Needed, 80 a year: the toothed wheel that drives a crawler's steel track chain.

- Chain: 135 mm pitch, bushings 42 mm in diameter, 52 mm clear between its links. Bushing centres must run at 229.0 mm radius about the axle.
- Hub: a flat face with a 200 mm spigot, and twelve M16 threads evenly spaced on a 242 mm circle.
- Torque: 7.4 kN m rated, 16 kN m peak, in both directions.
- It runs in dry sand without lubrication.
- It must come off outward, without disturbing the hub, when the teeth are worn.

At 229 mm radius a 135 mm link spans 34.3 degrees, so 10.5 links make a turn. A tooth for every link would not close the circle. With 21 teeth, each link spans two, and a given tooth meets a bushing only every second turn, which spreads the wear.

Sand decides the material: 450 HB wear steel, hard right through, so no heat treatment follows cutting. The wheel is a flat 40 mm plate, cut to outline, then bored and drilled. It leaves 6 mm to the links on each side.

Tooth seats have a radius of 21.3 mm, 0.3 more than the bushing. Tips stand 13 mm outside the pitch circle. At peak, 16 kN m / 0.229 m puts 70 kN on the chain. If one tooth takes it all, its section of about 26 x 40 mm sees 67 MPa in shear.

A 200.2 mm bore centres the wheel, and twelve 17.5 mm holes take its screws. Both faces are alike.

The model, in FreeCAD:

```python
"""Sprocket."""

import math
import FreeCAD as App
import Part
from FreeCAD import Vector

CLEAR = {3: 3.4, 4: 4.5, 5: 5.5, 6: 6.6, 8: 9, 10: 11, 12: 13.5, 16: 17.5, 20: 22}
PILOT_PLAY = 0.2


def polar(radius, angle):
    return Vector(radius * math.cos(math.radians(angle)), radius * math.sin(math.radians(angle)), 0)


def ring(diameter, count, start=0):
    return [polar(diameter / 2, start + 360 * k / count) for k in range(count)]


REDUCER_PILOT = 200
REDUCER_OUT_SCREW = 16
REDUCER_OUT_SPOTS = ring(242, 12)
TRACK_PITCH = 135
SPROCKET_TEETH = 21
BUSHING_D = 42
LINK_ANGLE = 2 * 360 / SPROCKET_TEETH  # a link spans the chord over two teeth
CHAIN_R = TRACK_PITCH / 2 / math.sin(math.radians(LINK_ANGLE / 2))
SPROCKET_T = 40
TOOTH_TIP = 13


def plate(face, thickness, *bores):
    """A cut plate on z = 0; bores are (diameter, places)."""
    part = face.extrude(Vector(0, 0, thickness))
    cutters = [Part.makeCylinder(d / 2, thickness + 2, p - Vector(0, 0, 1)) for d, spots in bores for p in spots]
    return part.cut(cutters)


step, r = 360 / SPROCKET_TEETH, BUSHING_D / 2 + 0.3
edges = []
for k in range(SPROCKET_TEETH):
    centre = polar(CHAIN_R, k * step)
    flank = [centre + polar(r, k * step + a) for a in (-118, 180, 118)]
    tips = [polar(CHAIN_R + TOOTH_TIP, (k + f) * step) for f in (-0.45, 0.45, 0.55)]
    edges += [
        Part.LineSegment(tips[0], flank[0]).toShape(),
        Part.Arc(*flank).toShape(),
        Part.LineSegment(flank[2], tips[1]).toShape(),
        Part.LineSegment(tips[1], tips[2]).toShape(),
    ]
wheel = Part.Face(Part.Wire(edges))

result = plate(wheel, SPROCKET_T, (REDUCER_PILOT + PILOT_PLAY, [Vector(0, 0, 0)]), (CLEAR[REDUCER_OUT_SCREW], REDUCER_OUT_SPOTS))
Part.show(result)
```
